This pipe brings 1 l/min of deionised water, at up to 3 bar, to a nozzle that sweeps over a spinning wafer.

Datum: the swing motor's top face, on its vertical axis, 159 mm from the wafer's axis. The motor's hollow shaft, bore 6.05 mm, runs from -0.5 to -44.5 mm, with a set screw at -40.5. A push-in union for 6 mm tube grips from -46 to -58 mm. An O-ring for 6 mm seals at +1 mm.

The nozzle has an M6 x 0.5 internal thread, and its outlet lies 5 mm below the pipe's end. The outlet belongs 15 to 20 mm above the wafer, which lies at +77.8 mm. In a 60° turn the jet must go from outside the frame to the wafer's centre.

Parked, the pipe lets a table of 149 mm radius rise past, inside a bowl of 165.5 mm radius. Suction pads hang down to +173.8 mm. We build 150 a year.

One 6 x 1 mm tube of stainless 304 can be shaft, arm and water way together, so only the nozzle's joint comes over the wafer. It is bent at a radius of 15 mm and threaded at its end.

From -58 mm it rises through the motor to +130 mm, runs along the bowl's wall, and drops to +100 mm. The outlet is then at +95 mm, 17 mm above the wafer.

The nozzle stands 159 mm from the pivot, as the wafer's axis does. A 60° turn therefore ends exactly at the centre.

A straight arm between those two points would pass 159 x cos 30° = 138 mm from the wafer's axis, in the way of the rising table. Three straights of 55 mm, 20° apart, follow the wall instead, and their inner side stays 153.6 mm out.

The thread leaves about 0.7 mm of wall. At 3 bar that carries 0.3 x 4 / (2 x 0.7) = 0.9 MPa.

CAD program (build123d, mm):

```python
"""Jet arm. Rests along the bowl's wall, and swings in over the wafer."""

import math
from build123d import *

CUT = Mode.SUBTRACT


def polar(r, angle):
    return r * math.cos(math.radians(angle)), r * math.sin(math.radians(angle))


def bent(points, radius, d, wall=0):
    """Rod or tube along straights and bends."""
    with BuildLine() as path:
        FilletPolyline(*points, radius=radius)
    with BuildSketch(Plane(points[0], z_dir=Vector(points[1]) - Vector(points[0]))) as section:
        Circle(d / 2)
        if wall:
            Circle(d / 2 - wall, mode=CUT)
    sweep(section.sketch, path.wire())


JET_R = 159
JET_TUBE = (6, 1, 15)
JET_TOP = 130
JET_PATH = [(0, 0, -58), *[(polar(JET_R, a)[0], polar(JET_R, a)[1] - JET_R, z) for a, z in ((90, JET_TOP), (110, JET_TOP), (130, JET_TOP), (150, JET_TOP), (150, JET_TOP - 30))]]

d, wall, radius = JET_TUBE
with BuildPart() as arm:
    bent(JET_PATH, radius, d, wall)

result = arm.part
```
